Forty identical plates a year close the two ends of the payload bay in a glider's dry hull, so each must suit either end. From the hull axis (x across, z up), the plate sits in a 286 mm bore and takes six M5 screws on a 136.5 mm radius, from 15° off the top in 60° steps; a guide tube with 26 mm ends passes the middle, and 20 mm sockets pass at (±48, 8) with M3 screws 17 mm above and below. It also carries M5 trim weights on a 105 mm radius every 30° from 15°, M5 cartridges at (±84, 24), a circuit board on M3 posts at (±55, 35) and (±55, 105), and a battery bracket on M5 screws at (±28, −69) that may pull 500 N square to the plate.

One pattern for both ends means that every plate has every hole, which costs seconds on a laser and saves a second part number. I use 5 mm 6061-T6, left bare in the dry hull.

Taken as an unpierced disc clamped at its screws, with 500 N on a 10 mm radius at its middle, the stress is about 33 MPa. Yield is 276 MPa, so there is ample room for the openings.

The disc is 285 mm across, 0.5 mm clear of the bore all round. The guide tube gets 26.2 mm and the sockets 20.4 mm. Holes for weights, cartridges, board posts and socket screws are tapped in the plate, so those items need no nuts behind it. Rim and bracket holes are 5.5 mm clearance. An 84 × 44 mm slot lies behind the circuit board.

The model, in OpenSCAD:

```openscad
// Bay plate.

$fn = 96;

RING_BORE_R = 143;
HANGER_Z = -56;
HANGER_HOLES = [28, -28];
HANGER_SCREW_Z = 13;
BAY_PLATE_T = 5;
BAY_SCREW_R = 136.5;
BAY_SCREW_ANGLES = [15:60:315];
WEIGHT_R = 105;
WEIGHT_HOLES = [15:30:345];
BAY_SOCKETS = [[-48, 8], [48, 8]];
CANISTERS = [[84, 24], [-84, 24]];
SCIENCE_BOARD = [120, 80];
SCIENCE_Z = 70;
BOARD_INSET = 5;
CLEAR_5 = 5.5;

function on_circle(r, angles) = [for (angle = angles) r * [sin(angle), cos(angle)]];

function moved(spots, by) = [for (spot = spots) spot + by];

// The four fixing holes of a board.
function corners(size) =
    [for (x = [1, -1], y = [1, -1]) [x * (size[0] / 2 - BOARD_INSET), y * (size[1] / 2 - BOARD_INSET)]];

function socket_screws(spot) = moved([[0, 17], [0, -17]], spot);

// The plate square to the hull axis, drawn in x and z; it faces forward.
module across(y) {
    translate([0, y, 0]) rotate([90, 0, 0]) children();
}

module holes(spots, d) {
    for (spot = spots) translate(spot) circle(d = d);
}

module slot(length, width) {
    hull()
        for (side = [1, -1])
            translate([side * (length - width) / 2, 0]) circle(d = width);
}

module bay_plate() {
    across(BAY_PLATE_T)
        linear_extrude(BAY_PLATE_T)
            difference() {
                circle(RING_BORE_R - 0.5, $fn = 360);
                circle(13.1);
                holes(BAY_SOCKETS, 2 * 10.2);
                translate([0, SCIENCE_Z - 6]) slot(84, 44);
                holes(on_circle(BAY_SCREW_R, BAY_SCREW_ANGLES), CLEAR_5);
                holes([for (x = HANGER_HOLES) [x, HANGER_Z - HANGER_SCREW_Z]], CLEAR_5);
                holes(on_circle(WEIGHT_R, WEIGHT_HOLES), 5);
                holes(CANISTERS, 5);
                holes(moved(corners(SCIENCE_BOARD), [0, SCIENCE_Z]), 3);
                for (socket = BAY_SOCKETS) holes(socket_screws(socket), 3);
            }
}

bay_plate();
```
